Pupils clip test leads onto the motors of a kit car. Each motor's plastic end cap needs two bare contacts that touch the motor's own spring tabs. Datum: the motor's axis, measuring outward.

- Cap wall: inner face at 9.55 mm, outer face at 10.9 mm, with a 1.97 mm round hole.
- Spring tab: 2 mm wide, its tip at 9.1 mm when free. It should be pushed back by about 0.25 mm.
- At least 5 mm of bare metal outside for a clip.
- A frame beam's edge passes 1.7 mm from the hole's axis.
- 0.48 A, indoors, handled often.
- The contact must not pull out with the clip, and nothing may be soldered to it.
- 160,000 a year.

A clip pulls outward, so the contact is a headed pin pressed in from inside the cap: the 3 mm head cannot follow through a 1.97 mm hole. The shank is 2 mm, 0.03 mm tight, which holds it until the cap goes onto the motor. It also leaves 0.7 mm to the beam.

The head's thickness sets the contact pressure. From the wall to the free tab is 0.45 mm, so a 0.7 mm head pushes the tab back by 0.25 mm. The shank is 7.3 mm long and stands about 6 mm out of the cap.

At 160,000 a year, heading brass wire in one blow wastes no metal, where turning would cut a 3 mm bar down to 2 mm. C260 brass takes the upset well. Nickel plating keeps handled pins bright. Both ends are chamfered 0.3 mm.

The part in CadQuery (millimetres):

```python
"""Terminal pin. Its head bears on z = 0, inside the cap."""

import cadquery as cq

TERMINAL_D = 2
TERMINAL_L = 7.3
TERMINAL_HEAD = 3
TERMINAL_HEAD_T = 0.7
TERMINAL_EDGE = 0.3

head = cq.Workplane("XY").circle(TERMINAL_HEAD / 2).extrude(-TERMINAL_HEAD_T)

pin = (
    cq.Workplane("XY")
    .circle(TERMINAL_D / 2)
    .extrude(TERMINAL_L)
    .union(head)
    .faces("<Z or >Z")
    .edges()
    .chamfer(TERMINAL_EDGE)
)

result = pin
```
